Joint of one-handed shears: a blade turns on it, while everything else stays still. Datum: the sliding face between blade and fixed jaw, z = 0.

1. Blade: z = -3 to 0, with an 11 mm bore. It turns about 37° each cut, greased.
2. Fixed jaw: z = 0 to 4, with an 8.55 mm square hole, corner radius 1.5.
3. On the jaw lies a 0.8 mm plate with an 8.4 mm hole, then an M8 × 1.25 flange nut 9.4 mm high. Its nylon locking ring sits 7 to 9 mm up.
4. The bolt goes in from the rear, through all of them. There it has a free space 38 mm across, near the palm.
5. Blade and jaw pull across the joint with up to 1.9 kN.
6. One spanner on the nut must set the blade's side play, and cutting must not change it.
7. Outdoor use; 200,000 a year.

If the blade could drag the bolt round, the nut would lose its setting. The bolt is therefore keyed to the jaw by an 8.4 mm square, which also lets one spanner do the adjusting. A 0.6 mm cone leads the square into its hole.

The blade runs on a 10.95 mm journal that stops 0.3 mm short of the jaw. Tightening the nut thus closes on the blade itself, between jaw and bolt head. The 1.9 kN gives 1900 / (10.95 × 2.7) ≈ 64 MPa on the journal.

The square measures 10.6 mm across its corners, less than the journal, so it passes through the blade. These falling steps also suit cold heading. The steel is 23MnB4, thread rolled, hardened, ground on the journal and zinc plated.

The bolt ends 0.3 mm past the nut, and its full thread fills all but the last 0.1 mm of the nylon ring. The head is 17 mm across and 3 mm high, with a 2 mm rounded rim for the palm. The tip is cupped.

CAD program (FreeCAD, mm):

```python
"""Pivot bolt. The journal is shorter than the blade is thick, so that the nut sets the side play."""

import FreeCAD as App
import Part
from FreeCAD import Vector

BORE, JOURNAL_PLAY, SIDE_PLAY = 11, 0.05, 0.01  # greased; the nut is drawn up until the edges rub
SQUARE = 8.4
SQUARE_R = 1.5
SQUARE_TOP = 2.4
BOLT_HEAD_D, BOLT_HEAD_H, JOURNAL_TOP, SQUARE_LEAD = 17, 3, -0.3, 0.6
THREAD, PITCH, BOLT_TIP, THREAD_BLANK, CUP_D, CUP_H = 8, 1.25, 14.5, 7.2, 5, 0.6  # M8, with a cupped tip
BLADE_T = 3
BOLT_SEAT = -BLADE_T - SIDE_PLAY


def turned(corners):
    """A solid about Z from the corners (r, z) of its half section."""
    points = [Vector(r, 0, z) for r, z in corners]
    section = Part.Face(Part.makePolygon(points + points[:1]))
    return section.revolve(Vector(0, 0, 0), Vector(0, 0, 1), 360)


def edges_at(shape, z):
    """The edges that lie at the height z."""
    return [e for e in shape.Edges if all(abs(v.Z - z) < 1e-5 for v in e.Vertexes)]


def square_profile():
    """The circle round the corners of the bolt's square, which ends in a cone that leads them into the fixed jaw."""
    corner = (SQUARE - 2 * SQUARE_R) / 2**0.5 + SQUARE_R + 0.05
    return [(corner, JOURNAL_TOP), (corner, SQUARE_TOP - SQUARE_LEAD), (SQUARE / 2 - 0.1, SQUARE_TOP)]


def bolt_tip():
    return [(THREAD / 2 - 0.8, BOLT_TIP), (CUP_D / 2, BOLT_TIP), (0, BOLT_TIP - CUP_H)]


journal, blank, tip, run_out = (BORE - JOURNAL_PLAY) / 2, THREAD_BLANK / 2, THREAD / 2, SQUARE_TOP + PITCH

square = Part.makeBox(SQUARE, SQUARE, SQUARE_TOP - JOURNAL_TOP, Vector(-SQUARE / 2, -SQUARE / 2, JOURNAL_TOP))
upright = [e for e in square.Edges if abs(e.Vertexes[0].Z - e.Vertexes[1].Z) > 1e-5]
square = square.makeFillet(SQUARE_R, upright)
square = square.common(turned([(0, JOURNAL_TOP), *square_profile(), (0, SQUARE_TOP)]))

head = Part.makeCylinder(BOLT_HEAD_D / 2, BOLT_HEAD_H, Vector(0, 0, BOLT_SEAT - BOLT_HEAD_H))
head = head.makeFillet(2, edges_at(head, BOLT_SEAT - BOLT_HEAD_H))
head = head.makeFillet(0.3, edges_at(head, BOLT_SEAT))

pivot = Part.makeCylinder(journal, JOURNAL_TOP - BOLT_SEAT, Vector(0, 0, BOLT_SEAT))
pivot = pivot.makeFillet(0.2, edges_at(pivot, JOURNAL_TOP))

shank = turned([(0, JOURNAL_TOP), (blank, JOURNAL_TOP), (blank, run_out),
                (tip, run_out + 0.4), (tip, BOLT_TIP - 0.8), *bolt_tip()])

result = head.fuse(pivot).fuse(square).fuse(shank).removeSplitter()
Part.show(result)
```
